- Spoked blue hub of a toy car's wheel. Four per toy, front and rear alike: 400,000 a year.
- Datum: wheel axis, with Z 0 at the tyre's inner side and Z outward, mm.
- Pin: fixed steel, Ø2, with a head Ø3.4 x 0.8 whose underside is at Z 7. The hub turns on it. The knurl at its inner end, Ø2.2 over the crests, goes through the hub before it is pressed into the body.
- Car body: a flat face round the pin at Z -1.3. At the rear this is the floor of a recess Ø6.2, and the wheel arch round it lies at Z -0.7.
- Tyre: soft, 9 wide, bore Ø19 up to Z 7.9, then Ø20.5 to its outer side. It must stay on without glue.
- Load: 10 N at the tyre's middle, rolling on a hard floor, dry. It has to spin freely.

With 400,000 a year, one shape for every corner means one mould. ABS against a steel pin is enough for these loads: the hub leans on the outer 4.7 mm of its bore, from the throat at Z 2.2 to Z 6.9, and 10 N over 2 x 4.7 mm is 1.1 MPa on average. No bush is needed.

The bore is 2.25 mm at its throat and opens slightly both ways, so the two halves of the mould draw from it. The nave's bore runs from Z -1 to 6.9. Between the body's face and the pin's head that leaves 0.4 mm of end play, and only the small nave can rub on the body.

The tyre's seat grows from 19.08 to 19.4 mm. The tyre starts on easily and ends up stretched 2 %. A flange 20.4 mm across fills the tyre's recess and stops it from moving outward.

Five pairs of 1 mm spokes stand on a closed disc 1.1 mm thick. The disc carries the load and hides the hollow behind.

CAD program (CadQuery, mm):

```python
"""Hub. Spoked side up."""

import math
import cadquery as cq

PIN_HEAD_D = 3.4
PIN_RUN = 2.25
RIM_D = 19
SPOKES = 5
TYRE_STRETCH = (0.08, 0.4)  # the rim over the tyre's bore, at its lead-in and at its flange
RIM_SEAT, NAVE_D, NAVE_REACH, NAVE_SEAT = 7.9, 5.6, 1, 7  # the pin's head lies this far from the tyre's inner side

rim, land, seat = (RIM_D / 2 + stretch / 2 for stretch in (0, *TYRE_STRETCH))

part = (
    cq.Workplane("XZ")
    .polyline([
        (PIN_RUN / 2, 2.2),
        (PIN_RUN / 2 + 0.06, -NAVE_REACH),
        (NAVE_D / 2 - 0.3, -NAVE_REACH),
        (NAVE_D / 2, 5.4),
        (rim - 1.3, 5.4),
        (rim - 1.1, 0.4),
        (rim - 0.25, 0.4),
        (land, 1.3),
        (land, 3.9),
        (seat, RIM_SEAT),
        (rim + 0.7, RIM_SEAT),
        (rim + 0.7, 8.9),
        (rim - 0.8, 8.9),
        (rim - 1.1, 6.5),
        (NAVE_D / 2 + 0.1, 6.5),
        (NAVE_D / 2, 8.4),
        (PIN_HEAD_D / 2 + 0.15, 8.4),
        (PIN_HEAD_D / 2 + 0.15, NAVE_SEAT - 0.1),
        (PIN_RUN / 2 + 0.06, NAVE_SEAT - 0.1),
    ])
    .close()
    .revolve(360, (0, 0, 0), (0, 1, 0))
)

run, rise = rim - 0.8 - 2.4, 1.9 - 0.6
for side in (1, -1):
    spoke = (
        cq.Workplane(cq.Plane(origin=(2.4, 0.6 * side, 6.5), xDir=(run, rise * side, 0), normal=(0, 0, 1)))
        .rect(math.hypot(run, rise), 1, centered=(False, True))
        .extrude(1.7)
    )
    for k in range(SPOKES):
        part = part.union(spoke.rotate((0, 0, 0), (0, 0, 1), k * 360 / SPOKES))

result = part
```
